A toy quadcopter carries its flight cell under the belly, and this part holds it there. The owner takes it off by hand to change the cell. Heights are from the floor, positions from the middle of the aircraft, nose toward -y.

The cell measures 25 x 20 x 6 mm and weighs 5.5 g. The hull's underside is at 9.5 mm; a foam pad on it reaches down to 7.3 mm and pushes the cell down. Three springy straps hang from the hull with their inner faces 14.1 mm from the middle: one at the nose, x = 0, 5 mm wide, and two at the tail, x = ±8.4, 4 mm wide. Each has a window from 2.4 to 4.9 mm high, 3 mm wide at the nose and 2 mm at the tail. At each strap's root, a bevel brings the inner face 0.25 mm inward over the last 0.3 mm below the hull. The battery lead leaves at the tail, x = 0, to a plug 4 mm wide.

A crash may load the cell with 100 g, about 5.4 N. The aircraft stands on its own feet, so stay clear of the floor. We need 200,000 a year.

With the pad pressing on it, the cell must lie near 2 mm high, which leaves room for a 1.1 mm floor and little else. I mould an open ABS tray with a bay 25.8 mm long, 0.4 mm free at each end of the cell.

Three barbs snap into the straps' windows. They are flat below, to carry the cell, and ramped above, so the straps ride over them as the tray is pushed up. Each overlaps its strap by about 0.5 mm. The rim stops 0.3 mm short of the hull, but it stands 0.1 mm from the straps and meets the bevels at their roots after 0.3 x 0.1 / 0.25 = 0.12 mm. That is all the overtravel the snap has, so the heights of barbs and sills must agree within it; the pad then pushes the barbs back onto their sills. The barbs need a slide at each end of the mould.

The front strap lies in a channel, and cheeks stand beside the rear ones, so the tray can't slip sideways. The long sides are cut down to 3.4 mm over their middle 18 mm, which saves mass and still holds the cell's lower edge. Two skids end 0.3 mm above the floor. In a flat landing the aircraft's feet touch first and the straps carry the cell; the skids help only once the tray has sunk 0.3 mm.

CAD program (build123d, mm):

```python
"""Battery tray."""

import math
from build123d import *

TRAY_WALL = 1.1
BELLY = 9.5
TRAY_W, TRAY_FRONT, TRAY_Z, TRAY_RIM, TRAY_SIDE, TRAY_SILL, TRAY_OPEN = 23, 14.7, 0.9, 8.8, 8.2, 3.4, 19
STRAP_W = 5
STRAP_LEG = 1
WINDOW_Z = 2.4
WINDOW_H = 2.5
BARB = 0.5
REAR_STRAP_X, REAR_STRAP_W = 8.4, 4
SKID_X, SKID_L, SKID_Z = 7, 24, 0.3  # in a hard landing the tray's skids meet the floor before the straps yield
TRAY_TOP = BELLY - 0.3  # room for the barbs' overtravel; the cell's pad presses the tray back onto them
PLAY = 0.1
CELL_L = 25
CELL_PLAY = 0.4
SOCKET_AT = (0, 6.7)
PLUG_SIZE = (4, 5.5, 1.3)


def outline(corners, inset=0, z=0):
    """A face through corners (x, y, radius), given anticlockwise, with every side moved in by inset."""
    points, rounds = [Vector(x, y, z) for x, y, _ in corners], []
    for k, (_, _, radius) in enumerate(corners):
        come, go = (points[k] - points[k - 1]).normalized(), (points[(k + 1) % len(points)] - points[k]).normalized()
        turn = math.atan2(come.cross(go).Z, come.dot(go))
        inward = Vector(0, 0, 1).cross(come + go).normalized()
        corner, side = points[k] + inward * inset / math.cos(turn / 2), math.copysign(1, turn)
        radius = max(radius - side * inset, 0.1) if radius else 0
        reach = radius * math.tan(abs(turn) / 2)
        rounds.append((corner - come * reach, corner + inward * side * radius * (1 / math.cos(turn / 2) - 1), corner + go * reach))
    edges = []
    for before, (start, middle, end) in zip(rounds[-1:] + rounds, rounds):
        edges.append(Edge.make_line(before[2], start))
        if start != end:
            edges.append(Edge.make_three_point_arc(start, middle, end))
    return Face(Wire(edges))


def stack(corners, *levels, ruled=True):
    """A solid through the outline at levels (inset, z)."""
    return Solid.make_loft([outline(corners, inset, z).outer_wire() for inset, z in levels], ruled)


def drafted(corners, z0, z1, draft=1):
    """The outline at z0, narrowing toward z1."""
    return stack(corners, (0, z0), (abs(z1 - z0) * math.tan(math.radians(draft)), z1))


def oblong(x0, x1, y0, y1, r=0):
    return [(x0, y0, r), (x1, y0, r), (x1, y1, r), (x0, y1, r)]


def block(w, l, z0, z1, r=0, draft=1):
    """A rib, pad or pocket, w by l at z0, that narrows toward z1."""
    return drafted(oblong(-w / 2, w / 2, -l / 2, l / 2, r), z0, z1, draft)


def across(width, *points):
    """A prism of that width along x through points (y, z)."""
    return Solid.extrude(Face(Wire.make_polygon([(-width / 2, y, z) for y, z in points])), (width, 0, 0))


def both(*places):
    """Each place on the right, and its twin on the left."""
    return [(side * x, y) for x, y in places for side in (1, -1)]


CELL_ROOM = CELL_L / 2 + CELL_PLAY
TRAY_BACK = CELL_ROOM + TRAY_WALL
STRAP_Y = TRAY_BACK + PLAY  # inner face of the straps
STRAPS = [(Rot(0, 0, 180), STRAP_W), *[(Pos(*at), REAR_STRAP_W) for at in both((REAR_STRAP_X, 0))]]  # place, width
TRAY_PLAN = oblong(-TRAY_W / 2, TRAY_W / 2, -TRAY_FRONT, TRAY_BACK, 1.4)
CHANNEL_HALF = STRAP_W / 2 + PLAY  # the front strap lies in a channel of the tray's wall


def tray_rim():
    """What is cut from the tray's walls: they keep their full height only behind the nose strap and along the tail, beside the lead's slot, where they can bear on the straps' roots."""
    return [*[Pos(*at) * block(TRAY_W, TRAY_FRONT, BELLY + 1, TRAY_RIM, draft=5) for at in both((TRAY_W / 2 + CHANNEL_HALF + TRAY_WALL + 0.1, -TRAY_FRONT))],
            block(2 * TRAY_W, 2 * CELL_ROOM - 0.6, BELLY + 1, TRAY_SIDE, draft=5),  # lower sides
            block(2 * TRAY_W, TRAY_OPEN, BELLY + 1, TRAY_SILL, draft=6),  # open sides
            Pos(SOCKET_AT[0], TRAY_BACK) * block(PLUG_SIZE[0], 4, BELLY + 1, TRAY_SILL, draft=3)]  # slot for the battery lead


floor, crest = TRAY_Z + TRAY_WALL, STRAP_Y + 0.05 + BARB
with BuildPart() as tray:
    add(stack(TRAY_PLAN, (0, TRAY_TOP), (0.1, TRAY_Z + 0.3), (0.4, TRAY_Z)))
    add(stack(TRAY_PLAN, (TRAY_WALL, TRAY_TOP), (TRAY_WALL + 0.1, floor)), mode=Mode.SUBTRACT)
    add(drafted(oblong(-CHANNEL_HALF - TRAY_WALL - 0.1, CHANNEL_HALF + TRAY_WALL + 0.1, -TRAY_BACK - 0.2, 0.1 - CELL_ROOM), floor - 0.1, TRAY_TOP, 0.7))
    add(drafted(oblong(-CHANNEL_HALF - 0.1, CHANNEL_HALF + 0.1, -2 * TRAY_FRONT, 0.1 - TRAY_BACK), 0, TRAY_TOP, 0.6), mode=Mode.SUBTRACT)
    with Locations(*both((REAR_STRAP_X - REAR_STRAP_W / 2 - PLAY - TRAY_WALL / 2, TRAY_BACK))):  # cheeks beside the rear straps
        add(block(TRAY_WALL, 1.6, TRAY_TOP, TRAY_Z + 0.4, draft=0.6))
    add(tray_rim(), mode=Mode.SUBTRACT)
    for place, width in STRAPS:
        add(place * across(width - 2 * STRAP_LEG - 0.3, (TRAY_BACK - 0.3, WINDOW_Z), (crest, WINDOW_Z), (crest, WINDOW_Z + 0.6), (TRAY_BACK - 0.3, WINDOW_Z + WINDOW_H)))
    with Locations(*both((SKID_X, 0))):
        add(block(TRAY_WALL, SKID_L, TRAY_Z, SKID_Z, 0.4, 5))

result = tray.part
```
